Design the bare circuit board of a backup power module: outline, openings, and holes for fixings and cell leads. The circuit layout is separate. 3,000 a year.

Datum: seen on the parts side; connector end y = 0, centreline x = 0.

- The case is 68.65 wide inside and free to y = 96.2.
- M2.5 studs at (±30, 3), (31.75, 78.3) and (−31.75, 66.9).
- Plugs need an opening 52 wide and 7 deep at y = 0. Each pushes with 30 N along y, at x = ±12.
- Side screws at y = 14 and 90.6, 3 mm in diameter, cross the board's level and may reach in to x = ±28.9. Their nuts in the case's sides, 4.2 in diameter, stand in to x = ±31.9.
- Six capacitors, 10 to 10.5 in diameter and up to 41.5 long, lie along x with their lead ends at x = 13. They are centred on y = 52.5 at 10.8 pitch, axes 2.6 above the parts face. Each has two 0.6 leads, 5 apart.
- Air to 55 °C.

The capacitors' axes are only 2.6 mm above the board and their radius is 5 mm, so they must pass through it. One cut-out of 42 × 64 mm takes all six, with 0.5 mm left at the end of the longest can. The leads bend down 3 mm beyond the can's end into 0.9 mm holes.

The board is 1.6 mm FR-4, 68 × 95.5 mm, which leaves 0.3 mm at each side and 0.7 mm at the rear. What remains round the cut-out is a frame: a 21 mm strip for circuits on the lead side and a 5 mm strip opposite, just wide enough for a 2.9 mm fixing hole.

Ears beside the plug opening carry the two front fixings, close to the plugs' push. The sides are cut back to x = ±28.5 at the side screws, 0.4 mm beyond their reach. At the rear that cut runs out to the end of the board. Corners have a 1 mm radius, so a router can cut them.

The part in OpenSCAD (millimetres):

```openscad
// Board.

$fn = 96;

NOTCH_W = 52.4;
NOTCH_D = 7;
CORNER_R = 1;
SIDE_Y = [14, 90.6];
EAR_POSTS = [[-30, 3], [30, 3]];
EDGE_POSTS = [[-31.75, 78.3], [31.75, 66.9]];
POSTS = concat(EAR_POSTS, EDGE_POSTS);
BOARD_W = 68;
BOARD_L = 95.5;
BOARD_T = 1.6;
BOARD_HOLE = 2.9;
NUT_GAP_L = 6;  // a tray screw may enter 6, twice what SFF-8201 asks
NUT_GAP_X = 28.5;
CELLS = 6;
CELL_PITCH = 10.8;
// the cut-out that the cells lie in, their bungs at its edge
BAY_W = 42;
BAY_L = 64;
BAY_Y = 52.5;
BUNG_X = 13;
LEAD_PITCH = 5;
LEAD_OUT = 3;
LEAD_HOLE = 0.9;
CELL_Y = [for (i = [0 : CELLS - 1]) BAY_Y + (i - (CELLS - 1) / 2) * CELL_PITCH];
BOARD_HOLES = [for (p = POSTS) [-p[0], p[1]]];  // the board hangs with its parts downward
SIDES = [-1, 1];

module outline() {
    difference() {
        translate([-BOARD_W / 2, 0])
            square([BOARD_W, BOARD_L]);
        square([NOTCH_W, 2 * NOTCH_D], center = true);
        for (s = SIDES) {
            translate([s * BOARD_W / 2, SIDE_Y[0]])
                square([BOARD_W - 2 * NUT_GAP_X, NUT_GAP_L], center = true);
            translate([s * BOARD_W / 2 - (BOARD_W / 2 - NUT_GAP_X), SIDE_Y[1] - NUT_GAP_L / 2])
                square([BOARD_W - 2 * NUT_GAP_X, BOARD_L]);
        }
        translate([BUNG_X - BAY_W / 2, BAY_Y])
            square([BAY_W, BAY_L], center = true);
    }
}

module board() {
    linear_extrude(BOARD_T)
        difference() {
            // round the outer and inner corners alike
            offset(r = CORNER_R)
                offset(r = -2 * CORNER_R)
                    offset(delta = CORNER_R)
                        outline();
            for (p = BOARD_HOLES)
                translate(p)
                    circle(d = BOARD_HOLE);
            for (y = CELL_Y, s = SIDES)
                translate([BUNG_X + LEAD_OUT, y + s * LEAD_PITCH / 2])
                    circle(d = LEAD_HOLE);
        }
}

board();
```
